Four belt axes of a small robot each need a plate between motor and machine wall, so 1,600 a year. It also sets the belt's tension.

Datum: the motor's axis, with x along the belt.

- Motor: 57 mm square flange, 5 mm thick, with clearance holes for M4 at ±23.57 mm both ways. Its pilot is 38.1 mm across and 1.6 mm high.
- Wall: flat, with M4 threads at x ±36.5 and y ±18. The screws go in from the motor's side; their heads are 7.6 mm across.
- Tension: the motor must shift 2 mm each way along x.
- On one axis, plate and motor pass together through an opening 99 mm along x and 61 mm across.
- On another axis a bracket on the same face of the wall crosses the plate's path, 46.2 mm from the motor's axis toward the belt's idler.

The belt pulls the shaft along x with up to 200 N, preload included, 24 mm ahead of the motor's flange. Workshop air, no splashes.

With the motor on one face and the wall on the other, a flat plate does the job. It is laser-cut from 4.76 mm 6061, and only the motor's four M4 threads are added in a jig. The plate's thickness gives them 1.2 diameters of thread.

The outline is 86 × 58 mm, which passes the 99 × 61 mm opening with 1.5 mm to spare on each long side. A 38.4 mm hole centres the motor by its pilot.

Tension comes from four slots, 4.5 mm wide and 4 mm between end centres, which allow the plate 2 mm each way. At the end of that travel the screw heads still clear the motor's flange: 36.5 − 28.5 − 2 − 3.8 = 2.2 mm.

The axis with the bracket sets the length. A plate of 90 mm would miss the 2 mm there: toward the idler it needs 45 + 2 = 47 mm and has 46.2, so it stops after 1.2 mm. The 86 mm outline leaves 46.2 − 43 − 2 = 1.2 mm at the bracket, and the screw heads, which reach 36.5 + 2 + 3.8 = 42.3 mm, still bear within the plate's 43.

Friction holds the setting. Assuming 2 kN in each M4 screw and a friction of 0.15, the grip is 1,200 N against 200 N.

CAD program (FreeCAD, mm):

```python
"""Motor mount."""

import FreeCAD as App
import Part
from FreeCAD import Vector

CLEAR = {3: 3.4, 4: 4.5, 5: 5.5, 6: 6.6, 8: 9}
PLATE_5 = 4.76
PLATE_10 = 9.53


def pairs(u, v):
    """The four corners of a centred rectangle of half sizes u and v."""
    return [(a * u, b * v) for a in (-1, 1) for b in (-1, 1)]


DRIVE_WALL = PLATE_10
MOTOR_FACE = -DRIVE_WALL - PLATE_5
MOTOR_SCREWS = [Vector(u, v, MOTOR_FACE) for u, v in pairs(23.57, 23.57)]  # NEMA 23
MOUNT_SIZE = (86, 58)  # the length clears the bracket at the end of the slide
MOUNT_SLIDE = 4
MOUNT_SCREWS = [Vector(u, v, MOTOR_FACE) for u, v in pairs(36.5, 18)]


def slot(centre, slide, d, depth):
    """A slot along x, with its round ends centred slide apart."""
    h, r = slide / 2, d / 2
    a, b = centre + Vector(-h, -r, 0), centre + Vector(h, -r, 0)
    c, e = centre + Vector(h, r, 0), centre + Vector(-h, r, 0)
    outline = Part.Wire([
        Part.LineSegment(a, b).toShape(),
        Part.Arc(b, centre + Vector(h + r, 0, 0), c).toShape(),
        Part.LineSegment(c, e).toShape(),
        Part.Arc(e, centre + Vector(-h - r, 0, 0), a).toShape(),
    ])
    return Part.Face(outline).extrude(Vector(0, 0, depth))


length, width = MOUNT_SIZE
plate = Part.makeBox(length, width, PLATE_5, Vector(-length / 2, -width / 2, MOTOR_FACE))
corners = [e for e in plate.Edges if abs(e.Length - PLATE_5) < 1e-6]
plate = plate.makeFillet(3, corners)

cuts = [Part.makeCylinder(38.4 / 2, PLATE_5, Vector(0, 0, MOTOR_FACE))]
cuts += [slot(q, MOUNT_SLIDE, CLEAR[4], PLATE_5) for q in MOUNT_SCREWS]
cuts += [Part.makeCylinder(4 / 2, PLATE_5, q) for q in MOTOR_SCREWS]

result = plate.cut(cuts)
Part.show(result)
```
